- Holds 25 wafers, 200 mm in diameter, inside a transport pod and on process tools.
- Datum: H-bar face z = 0, wafer axis x = y = 0, mouth toward +y.
- SEMI E1: slots at 6.35 pitch, first at z = 25.4; bottoms 1.8 wide, 201.4 apart at the axis and 203.5 at the mouth.
- Deck guides: a 2.9 slot along x for the H-bar; guide ends at x = ±100.5, y = ±9, 8 high.
- Deck baulks 8 high at (±80, 62) must stop a reversed cassette and clear a correct one.
- A spring leaf presses on the top at z = 203, x = ±56, y 0 to 40, with 9 N a side.
- Room: x ±120 at the mouth, ±113 elsewhere; z up to 204.8.
- Wafers (1.3 kg) must lie level. Charge drains through the deck.
- 8,000 a year.

Wafers touch this piece, so it is conductive PEEK: hard-wearing, and a path for charge to the deck. One long core forms all the slots.

A drafted slot would tilt the wafers. Here the moulding lies tilted by 0.6 degree in its tool, so the core lifts off level lands as it draws, and only the teeth's undersides rise toward the mouth. The side walls open by the same 0.6 degree, from 201.4 to 203.5. The lands are 4 wide and carry each wafer from the knees at the back to 25 mm ahead of its axis, so its weight lies between supports.

Walls are 2.2, stiffened by two outside beads. The knees cross (80, −62); turned round, they land on the baulks. The H-bar tapers from 3 to 2.5 at its foot, which leaves 0.14 a side in the guides. Ribs on the top wall, at z = 190, rise to 203 and take the spring leaf.

CAD program (CadQuery, mm):

```python
"""Cassette."""

from math import cos, radians, sin, tan
import cadquery as cq

WALL = 2.5
LEAST_DRAFT = 0.6
WAFER_D, SLOTS, PITCH, FIRST_SLOT, CASSETTE_H, CASSETTE_WALL = 200, 25, 6.35, 25.4, 203, 2.2
SLOT_X, SLOT_W, TOOTH_L, LAND, TOOTH_FALL, TOOTH_RISE = 100.7, 1.8, 9, 4, 0.4, 1.5
MOUTH_Y, MOUTH_W, BACK_Y, BACK_OPEN, LEG_X, LEG_FLARE, KNEE = 100, 234, -110, 89, 59.5, 3, 36
H_WEB_Z, END_WALL_Z, H_BAR, TOP_RIB_X, BEAD_Z = 11, 190, 3, 56, (16, 186)
FLARE = tan(radians(LEAST_DRAFT))


def mirrored(half):
    """A symmetric outline from its right half."""
    return [*half, *((-x, y) for x, y in reversed(half) if x)]


def cassette_plan(out, front=MOUTH_Y, sides=None):
    """The line of the slots' bottoms, moved out: legs, knees that stop the wafers, and sides that are parallel but for their draft."""
    c, s, flare = cos(radians(KNEE)), sin(radians(KNEE)), tan(radians(LEG_FLARE))
    leg, side = (LEG_X + out - BACK_Y * flare, flare), (SLOT_X + (out if sides is None else sides), FLARE)
    knees = [(x * c - WAFER_D / 2 - out) / (s - slope * c) for x, slope in (leg, side)]
    places = zip((leg, leg, side, side), (BACK_Y + CASSETTE_WALL - out, *knees, front))
    return mirrored([(x + y * slope, y) for (x, slope), y in places])


def plan_loft(sections):
    """A ruled solid through plans, each given with its height."""
    wires = [cq.Wire.makePolygon([cq.Vector(x, y, z) for x, y in plan], close=True) for z, plan in sections]
    return cq.Workplane(obj=cq.Solid.makeLoft(wires, True))


def cassette_tooth():
    """The pair of teeth under one wafer, which lies on their level lands at z = 0, from the knees to 25 ahead of its centre.
    The mould's core draws slightly upward, off the lands, so the undersides rise toward the mouth by twice the draft."""
    def section(x, root):
        return [(x + 1, 0), (x - LAND, 0), (x - TOOTH_L, -TOOTH_FALL), (x - TOOTH_L, TOOTH_RISE - root), (x, -root), (x + 1, -root)]

    def side_section(y):
        return section(SLOT_X + y * FLARE, PITCH - SLOT_W - 2 * y * FLARE)

    side = (
        cq.Workplane("XZ", origin=(0, BACK_Y / 2, 0))
        .polyline(side_section(BACK_Y / 2)).close()
        .workplane(offset=BACK_Y / 2 - MOUTH_Y)
        .polyline(side_section(MOUTH_Y)).close()
        .loft()
    )
    knee = (
        cq.Workplane("XZ").transformed(rotate=(0, -KNEE, 0))
        .polyline(section(WAFER_D / 2, PITCH - SLOT_W)).close()
        .extrude(WAFER_D / 4, both=True)
    )
    between_legs = (
        cq.Workplane()
        .polyline(mirrored([(LEG_X, BACK_Y), (LEG_X - BACK_Y * tan(radians(LEG_FLARE)), 0)])).close()
        .extrude(-PITCH)
    )
    room = cq.Workplane().polyline(cassette_plan(0.5)).close().extrude(-PITCH).cut(between_legs)
    return side.union(knee).intersect(room).mirror("YZ", union=True)


levels, mouth = [(0, 0.2), (H_WEB_Z + 2, 0), (END_WALL_Z - 4, 0), (CASSETTE_H, 0.4)], SLOT_X + MOUTH_Y * FLARE
cassette = (
    cq.Workplane()
    .polyline(cassette_plan(CASSETTE_WALL)).close()
    .extrude(CASSETTE_H)
    .edges("|Z").filter(lambda e: e.Center().y < 0).fillet(3)
)
cassette = cassette.union(
    cq.Workplane().center(0, MOUTH_Y - WALL / 2).rect(MOUTH_W, WALL).extrude(CASSETTE_H)
)
for z in BEAD_Z:
    cassette = cassette.union(
        plan_loft([(z + up, cassette_plan(out, 0, 1.2)) for up, out in ((-1.6, 1.2), (-0.5, 3.7), (0.5, 3.7), (1.6, 1.2))])
    )
cassette = cassette.cut(plan_loft([(z, cassette_plan(out, MOUTH_Y + 1)) for z, out in levels]))

tooth = cassette_tooth().val()
teeth = (
    cq.Workplane()
    .pushPoints([(0, 0, FIRST_SLOT - SLOT_W / 2 + i * PITCH) for i in range(SLOTS + 1)])
    .eachpoint(lambda loc: tooth.moved(loc))
)
cassette = cassette.union(teeth)

# Lead-in at the teeth's ends, and the opening between the legs
lead_in = (
    cq.Workplane()
    .polyline(mirrored([(mouth - 12, MOUTH_Y - 12), (mouth - 0.5, MOUTH_Y)])).close()
    .extrude(CASSETTE_H)
)
back_opening = cq.Workplane().center(0, BACK_Y).rect(BACK_OPEN, 10).extrude(CASSETTE_H)
cassette = cassette.cut(lead_in).cut(back_opening)

# The H-bar's web and the top end wall open toward the mouth, for the core
for z, slope, back, front in ((H_WEB_Z, -LEAST_DRAFT, -60, 35), (END_WALL_Z, 2 * LEAST_DRAFT, -73, 85)):
    plane = cq.Workplane(origin=(0, 0, z)).transformed(rotate=(slope, 0, 0)).plane
    ahead = (
        cq.Workplane(plane).center(0, back)
        .rect(MOUTH_W, MOUTH_Y - back, centered=(True, False))
        .extrude(WALL, both=True)
    )
    web = cq.Workplane(plane).polyline(cassette_plan(1, front)).close().extrude(WALL / 2, both=True)
    cassette = cassette.union(web.intersect(ahead))
cassette = cassette.union(
    cq.Workplane(origin=(0, 0, H_WEB_Z))
    .rect(2 * SLOT_X + 2, H_BAR)
    .extrude(-H_WEB_Z, taper=2 * LEAST_DRAFT)
)

# Ribs on the top end wall
rib_h = CASSETTE_H - END_WALL_Z
ribs = (
    cq.Workplane(origin=(0, 0, END_WALL_Z))
    .polyline(mirrored([(42, -40), (TOP_RIB_X + 1, -2), (TOP_RIB_X + 1, 60)])).close()
    .extrude(rib_h, taper=2 * LEAST_DRAFT)
)
# The pocket beside the middle rib is widest at the top
pocket = (
    cq.Workplane(origin=(0, 0, CASSETTE_H))
    .polyline([(-1.1, -40), (42, -40), (TOP_RIB_X + 1, -2), (TOP_RIB_X + 1, 60), (-1.1, 60)]).close()
    .offset2D(-2.2 + rib_h * tan(radians(2 * LEAST_DRAFT)), "intersection")
    .extrude(-rib_h, taper=2 * LEAST_DRAFT)
)
cassette = cassette.union(ribs.cut(pocket).cut(pocket.mirror("YZ")))

# Two pins and two holes mate with another cassette
pins = (
    cq.Workplane("XZ", origin=(-MOUTH_W / 2 + 4, MOUTH_Y, CASSETTE_H / 2))
    .rarray(1, CASSETTE_H - 28, 1, 2)
    .circle(1.6).extrude(-3)
)
holes = (
    cq.Workplane("XZ", origin=(MOUTH_W / 2 - 4, MOUTH_Y, CASSETTE_H / 2))
    .rarray(1, CASSETTE_H - 28, 1, 2)
    .circle(1.8).extrude(WALL)
)
cassette = cassette.union(pins).cut(holes)

result = cassette
```
